Closes the cylinder of a three-jaw air gripper and brings it its air. Axis = gripper axis, z = 0 at the mounting face, angles from the first jaw; sizes in mm.

- Body: 78 across, starts at z = 5, bore 54. M3 threads at radius 31.5, at 30°, 150° and 270°.
- Piston: must be stopped with its rear face at z = 8.8. A boss 48.4 across stands 3.2 behind that face, and an M5 bolt head in its middle stands 3 further. Springs press the piston on its stop with 125 N, even without air.
- Carrier: M6 bolts pass at radius 32.5, at 60°, 180° and 300°; 4 mm dowels at radius 33, at 90° and 330°.
- Air from the carrier at x = −10: closing at y = 5.8, opening at y = −5.8. The body's channels start at radius 30.5, at 160° (closing) and 200° (opening); opening air also goes behind the piston.
- M8 switches pass at radius 35, at 120° and 240°, with room for a third at 0°.
- At most 8 bar. 400 a year.

Nearly everything here is round, so it is turned from 6061-T6. The holes and switch notches are made in the faced blank first, so turning cleans up their edges.

The flange is 5 mm thick, and a spigot with an O-ring enters the cylinder. Its end at 8.8 mm is the piston's stop. A dish 49 mm across takes the boss, and a deeper 12 mm pocket takes the bolt head. Pressure pushes the cover against the carrier, so three M3 screws need only hold it against the piston's springs until the gripper is mounted.

The air has to travel sideways inside 5 mm. Two 2.5 mm galleries drilled from the rim at mid-thickness join each inlet to its channel, leaving 1.25 mm below them, and set screws close their ends. The opening inlet also runs straight through to the piston. One dowel enters a reamed hole and the other a slot, so any gripper fits any carrier.

The part in FreeCAD (millimetres):

```python
"""Rear cover."""

import math
import FreeCAD as App
import Part
from FreeCAD import Vector

UP, DOWN = Vector(0, 0, 1), Vector(0, 0, -1)
PITCH = {3: 0.5, 4: 0.7, 5: 0.8, 6: 1.0}
CLEAR = {3: 3.4, 4: 4.5, 5: 5.5, 6: 6.6}
SINK = {3: 6, 4: 7.5, 5: 9.5, 6: 11}
POINT, REAM_SHORT = 140, 0.8  # a reamer stops this far short of the drill
PIN_LEAD = 0.3  # lead-in of dowel holes
PIN_SLOT_PLAY, PIN_SLOT_RUN = 0.04, 1  # of two dowels, one enters a reamed hole and the other a slot that is this much wider and longer
SLIP = 0.3  # play round and behind the piston's boss
LEAD = 0.5  # lead-in of bores, spigots and seats
GLAND_W = 2
GLAND_DEEP = 1.2
AIR_D = 2.5
PORT_RING = (5, 0.75)  # recess for an O-ring 3 x 1
DUCT_R = 8.25
DUCT_ANGLES = (45, 135, 225, 315)
SWITCH_D = 8
GRIPPER_D = 78
COVER_T = 5
JAW_ANGLES, ARM_ANGLES = (0, 120, 240), (60, 180, 300)
BOLT_R = 32.5
CYLINDER_D = 54
CYLINDER_TOP = 24
PISTON_T = 6.6
PISTON_STROKE = 8.6
PISTON_BOSS = (48.4, 3.2)
PORT_ANGLES = (160, 200)
RISER_R = 30.5
INLET_X = -10
COVER_SCREW_R, COVER_SCREW_ANGLES, LOCATE_R, LOCATE_ANGLES = 31.5, (30, 150, 270), 33, (90, 330)
SENSOR_R = 35


def polar(r, angle, z=0):
    return Vector(r * math.cos(math.radians(angle)), r * math.sin(math.radians(angle)), z)


def turned(outline):
    """A solid of revolution about Z from (radius, height) points."""
    points = [Vector(r, 0, z) for r, z in outline]
    face = Part.Face(Part.makePolygon(points + points[:1]))
    return face.revolve(Vector(0, 0, 0), UP, 360)


def holes(spots, way, d, depth, thread=0, reamed=False, sink=(0, 0), lead=0, flat=False, above=0):
    """Tools for like holes that start at spots and run one way.

    d: drill, reamer or thread
    depth: at full diameter
    thread: tapped depth
    sink: counterbore: diameter, depth
    lead: chamfer at the mouth
    flat: flat bottom
    above: metal that stands over the mouth
    """
    pitch = PITCH[d] if thread else 0
    drill = round(d - 0.2, 1) if reamed else round(d - pitch, 2)
    drilled = depth + REAM_SHORT * reamed
    mouth = (sink[0] or d) / 2
    points = [(0, -above), (mouth + lead, -above), (mouth + lead, 0), (mouth, lead)]
    if sink[0]:
        points += [(mouth, sink[1]), (d / 2, sink[1])]
    if thread or reamed:
        points += [(d / 2, thread or depth), (drill / 2, thread or depth)]
    tip = 0 if flat else drill / 2 / math.tan(math.radians(POINT / 2))
    points += [(drill / 2, drilled), (0, drilled + tip)]
    tool = turned(list(dict.fromkeys(points))).removeSplitter()
    turn = App.Rotation(UP, way)
    return [tool.transformed(App.Placement(spot, turn).toMatrix()) for spot in spots]


def screw_holes(spots, way, m, thickness, sunk=0):
    return holes(spots, way, CLEAR[m], thickness + 0.3, sink=(SINK[m], sunk) if sunk else (0, 0))


def pin_holes(spots, way, d, depth):
    return holes(spots, way, d, depth, reamed=True, lead=PIN_LEAD)


def slot(run, width, z=0):
    """Outline of a round-ended slot along X, with its centres this far apart."""
    a, r = run / 2, width / 2
    return Part.Wire([
        Part.LineSegment(Vector(-a, -r, z), Vector(a, -r, z)).toShape(),
        Part.Arc(Vector(a, -r, z), Vector(a + r, 0, z), Vector(a, r, z)).toShape(),
        Part.LineSegment(Vector(a, r, z), Vector(-a, r, z)).toShape(),
        Part.Arc(Vector(-a, r, z), Vector(-a - r, 0, z), Vector(-a, -r, z)).toShape(),
    ])


def pin_slot(pins, d, depth):
    """Takes the second of two dowels. It points at the first one's hole, so it clocks the piece whatever their distance."""
    first, second = pins
    width = d + PIN_SLOT_PLAY
    body = Part.Face(slot(PIN_SLOT_RUN, width)).extrude(UP * depth)
    mouth = Part.makeLoft([slot(PIN_SLOT_RUN, width + 2 * PIN_LEAD), slot(PIN_SLOT_RUN, width, PIN_LEAD)], True, True)
    place = App.Placement(second, App.Rotation(Vector(1, 0, 0), second - first)).toMatrix()
    return [body.transformed(place), mouth.transformed(place)]


def groove(d0, d1, z, width):
    """A ring groove between two diameters, centred at z."""
    return turned([(d0 / 2, z - width / 2), (d1 / 2, z - width / 2), (d1 / 2, z + width / 2), (d0 / 2, z + width / 2)])


DUCTS = [polar(DUCT_R, a) for a in DUCT_ANGLES]
INLETS = [Vector(INLET_X, side * DUCTS[0].y, 0) for side in (1, -1)]  # close, open
BODY_R = GRIPPER_D / 2


def radial_slots(angles, inner, outer, width, height):
    """Round-ended slots whose centres run from one radius to another."""
    tool = Part.Face(slot(outer - inner, width)).extrude(UP * height)
    tool.translate(Vector((inner + outer) / 2, 0, 0))
    return [tool.rotated(Vector(0, 0, 0), UP, a) for a in angles]


PISTON_BACK = CYLINDER_TOP - PISTON_T
COVER_TOP = PISTON_BACK - PISTON_STROKE
COVER_SPIGOT_R, COVER_SEAL = CYLINDER_D / 2 - 0.02, COVER_T + 1.7
COVER_OUTLINE = [(BODY_R - 0.3, 0), (BODY_R, 0.3), (BODY_R, COVER_T - 0.3), (BODY_R - 0.3, COVER_T), (COVER_SPIGOT_R, COVER_T), (COVER_SPIGOT_R, COVER_TOP - LEAD), (COVER_SPIGOT_R - LEAD, COVER_TOP)]
RISERS = [polar(RISER_R, a) for a in PORT_ANGLES]


def cover_gallery(k):
    """A cross hole from the rim, under a riser, to an inlet."""
    way = (INLETS[k] - RISERS[k]).normalize()
    back = INLETS[k].dot(way) + math.sqrt(BODY_R**2 - INLETS[k].cross(way).Length ** 2)
    return holes([INLETS[k] - way * back + UP * (COVER_T / 2)], way, 3, round(back + 0.5, 1), thread=4.5, above=0.3)


COVER_DOWELS = [polar(LOCATE_R, a) for a in LOCATE_ANGLES]
COVER_SLOT = pin_slot(COVER_DOWELS, 4, COVER_T + 0.5)
COVER_HOLES = {
    "air dish": holes([Vector(0, 0, COVER_TOP)], DOWN, PISTON_BOSS[0] + 2 * SLIP, PISTON_BOSS[1] + SLIP, flat=True),
    "bolt room": holes([Vector(0, 0, COVER_TOP)], DOWN, 12, 7, flat=True),
    "bolt holes": screw_holes([polar(BOLT_R, a) for a in ARM_ANGLES], UP, 6, COVER_T),
    "screw holes": screw_holes([polar(COVER_SCREW_R, a) for a in COVER_SCREW_ANGLES], UP, 3, COVER_T, 3.2),
    "dowel hole": pin_holes(COVER_DOWELS[:1], UP, 4, COVER_T + 0.5),
    "closing inlet": holes([INLETS[0]], UP, AIR_D, COVER_T / 2 + 0.5),
    "opening inlet": holes([INLETS[1]], UP, AIR_D, COVER_TOP),
    "riser holes": holes([p + UP * COVER_T for p in RISERS], DOWN, 2.2, COVER_T / 2, sink=PORT_RING),
    "gallery 1": cover_gallery(0),
    "gallery 2": cover_gallery(1),
}

cover = turned([(0, 0), *COVER_OUTLINE, (0, COVER_TOP)])
cover = cover.cut(groove(CYLINDER_D - 2 * GLAND_DEEP, CYLINDER_D, COVER_SEAL, GLAND_W))
for tool in radial_slots(JAW_ANGLES, SENSOR_R, GRIPPER_D, SWITCH_D + 0.4, COVER_T):
    cover = cover.cut(tool)
for tools in COVER_HOLES.values():
    for tool in tools:
        cover = cover.cut(tool)
for tool in COVER_SLOT:
    cover = cover.cut(tool)

result = cover.removeSplitter()
Part.show(result)
```
